This part holds five contacts and the cable in a car charging inlet; 20,000 a year. Zero is the face of four posts at radius 25.3 mm, on the diagonals, inside a 58 mm cup. They take 2.9 × 13 screws.

Contact collars end 9.5 mm ahead and need 0.3 mm float. Places (x, y): 8.1 mm collars with 5.6 mm barrels at (0, 0) and (±16, 0); 4.35 mm with 2.3 mm barrels at (±8, 11.2); plugs of 8.1 mm at (±8, −13.9). Barrels are crimped on before your part goes on; the cores pass 5 and 1.7 mm gaps.

The cable lies on the axis. A clamp with a 28 × 8 mm foot presses it, 51 mm behind zero, onto a surface 6.5 mm below the axis; its screws are 21 mm apart. A boot leaves a 35.8 mm circle there.

Loads, both rearward: 100 N on one contact and 100 N on the cable.

Both loads end in this piece, so it is injection moulded in stiff PA6-GF30 V0. A 57.4 × 3 mm disc sits on the posts; 200 N together averages 50 N a screw, and reaches 77 N on the one nearest a loaded small contact.

Seven tubes stand 9.2 mm forward and stop 0.3 mm short of the collars. Their bores, 6.0 and 2.6 mm, take the barrels. Slots of 5 and 1.7 mm run from the five contact tubes to the disc's edge. Cores go in sideways, but the wider barrels cannot come out that way. The hardest pressed spot is a small collar: 100 N on about 3.7 mm² is 27 MPa.

A tongue reaches back to the clamp, 28 × 3 mm there and thicker at the disc. The cable pulls 8.5 mm off its centroid, so a keel about 7 mm deep runs beneath, between the clamp's screws. It makes the tongue about five times as stiff. Everything tapers along one mould direction; only the two clamp holes need a slide.

CAD program (FreeCAD, mm):

```python
"""Retainer."""

import FreeCAD as App
import Part
from FreeCAD import Vector
from math import radians, sqrt, tan

WALL, DRAFT = 2.5, 0.6
FACE_Z = 8
WELL_L = 29
PE, L1, N, L2, L3, PP, CP = (0, 0), (-16, 0), (16, 0), (-8, -13.9), (8, -13.9), (-8, 11.2), (8, 11.2)
POWER = dict(at=[PE, L1, N, L2, L3], play=0.2, barrel=5.6, slot=5)
PILOT = dict(at=[PP, CP], play=0.15, barrel=2.3, slot=1.7)
PIN_COLLAR_L = 6
PIN_PLAY = 0.3
STEP_Z = FACE_Z - WELL_L - WALL
CLEAR_D = 3.3
RETAINER_R, RETAINER_Z, RETAINER_T, TUBE_WALL, TUBE_LEAD = 28.7, -39, 3, 1.4, 0.3
POST_R = 25.3
POST_ANGLES = (45, 135, 225, 315)
ENTRIES = {PE: 90, L1: 180, N: 0, PP: 90, CP: 90}
TUBE_L = STEP_Z - PIN_COLLAR_L - PIN_PLAY - RETAINER_Z
CABLE_D = 14.5
CABLE_BITE = 0.75
ANCHOR_Z = -90
ANCHOR_L = 28
ANCHOR_W = 8
ANCHOR_PITCH = 21
TONGUE_T, KEEL_H = 3, 7.5
ANCHOR_Y = CABLE_BITE - CABLE_D / 2

Z_AXIS = Vector(0, 0, 1)
POSTS = [App.Rotation(Z_AXIS, angle).multVec(Vector(POST_R, 0, 0)) for angle in POST_ANGLES]
ANCHOR_SCREWS = [-ANCHOR_PITCH / 2, ANCHOR_PITCH / 2]


def peg(d, small_end, large_end):
    """A drafted boss or hole between two points, d across at its small end."""
    axis = large_end - small_end
    return Part.makeCone(d / 2, d / 2 + lean(axis.Length), axis.Length, small_end, axis)


def lead_in(d, flare, mouth):
    """Opens the upward mouth of a hole d across, by flare a side."""
    return Part.makeCone(d / 2 + flare, d / 2 - flare, 2 * flare, mouth, Vector(0, 0, -1))


def lean(length):
    return length * tan(radians(DRAFT))


def entry_outline(width, z):
    inset = lean(z + RETAINER_T)
    x1, x2, y = inset, RETAINER_R + 1 - inset, width / 2 - inset
    return Part.makePolygon([Vector(x1, -y, z), Vector(x2, -y, z), Vector(x2, y, z), Vector(x1, y, z),
                             Vector(x1, -y, z)])


def entries():
    """The slots through which the cores, with their pins crimped on, are pressed into the retainer from the side."""
    slots = []
    for xy, angle in ENTRIES.items():
        width = (POWER if xy in POWER["at"] else PILOT)["slot"]
        slot = Part.makeLoft([entry_outline(width, -RETAINER_T), entry_outline(width, TUBE_L)], True, True)
        slot.Placement = App.Placement(Vector(*xy, 0), App.Rotation(Z_AXIS, angle))
        slots.append(slot)
    return slots


def tongue_outline(z):
    """The section of the tongue and its keel at height z."""
    inset = lean(-RETAINER_T - z)
    middle = ANCHOR_Y - TONGUE_T / 2
    x = ANCHOR_L / 2 + lean(reach) - inset
    top = middle + TONGUE_T / 2 + lean(reach) - inset
    bottom = 2 * middle - top
    keel_x = WALL / 2 - inset
    keel_y = middle - KEEL_H - TONGUE_T / 2 + inset
    r = 1 - inset
    c = r * (1 - sqrt(0.5))
    right = [(keel_x, keel_y), (keel_x, bottom),
             (x - r, bottom), (x - c, bottom + c), (x, bottom + r),
             (x, top - r), (x - c, top - c), (x - r, top)]
    left = [(-px, py) for px, py in reversed(right)]
    p = [Vector(px, py, z) for px, py in right + left]
    edges = [
        Part.LineSegment(p[0], p[1]),
        Part.LineSegment(p[1], p[2]),
        Part.Arc(p[2], p[3], p[4]),
        Part.LineSegment(p[4], p[5]),
        Part.Arc(p[5], p[6], p[7]),
        Part.LineSegment(p[7], p[8]),
        Part.Arc(p[8], p[9], p[10]),
        Part.LineSegment(p[10], p[11]),
        Part.Arc(p[11], p[12], p[13]),
        Part.LineSegment(p[13], p[14]),
        Part.LineSegment(p[14], p[15]),
        Part.LineSegment(p[15], p[0]),
    ]
    return Part.Wire([edge.toShape() for edge in edges])


tubes = [(xy, size["barrel"] + 2 * size["play"]) for size in (POWER, PILOT) for xy in size["at"]]
reach = RETAINER_Z - RETAINER_T - ANCHOR_Z

disc = peg(2 * RETAINER_R, Vector(0, 0, -RETAINER_T), Vector(0, 0, 0))
bosses = [peg(bore + 2 * TUBE_WALL, Vector(*xy, TUBE_L), Vector(*xy, 0)) for xy, bore in tubes]
# Tongue with a keel; it also keeps the retainer from going in back to front
tongue = Part.makeLoft([tongue_outline(-RETAINER_T), tongue_outline(-RETAINER_T - reach - ANCHOR_W / 2)], True, True)
retainer = disc.multiFuse(bosses + [tongue]).removeSplitter()

# The roots of the tubes and of the tongue, without the rims of the disc
roots = [e for e in retainer.Edges
         if min(abs(e.CenterOfMass.z), abs(e.CenterOfMass.z + RETAINER_T)) < 1e-4 and e.Length < 2 * RETAINER_R]
retainer = retainer.makeFillet(0.7, roots)

for xy, bore in tubes:
    retainer = retainer.cut(peg(bore, Vector(*xy, TUBE_L), Vector(*xy, -RETAINER_T)))
    retainer = retainer.cut(lead_in(bore, TUBE_LEAD, Vector(*xy, TUBE_L)))
for slot in entries():
    retainer = retainer.cut(slot)
for post in POSTS:
    retainer = retainer.cut(peg(CLEAR_D, post, post - Vector(0, 0, RETAINER_T)))
for x in ANCHOR_SCREWS:
    seat = Vector(x, ANCHOR_Y, ANCHOR_Z - RETAINER_Z)
    retainer = retainer.cut(peg(CLEAR_D, seat + Vector(0, 1, 0), seat - Vector(0, TONGUE_T + 1, 0)))

result = retainer
Part.show(result)
```
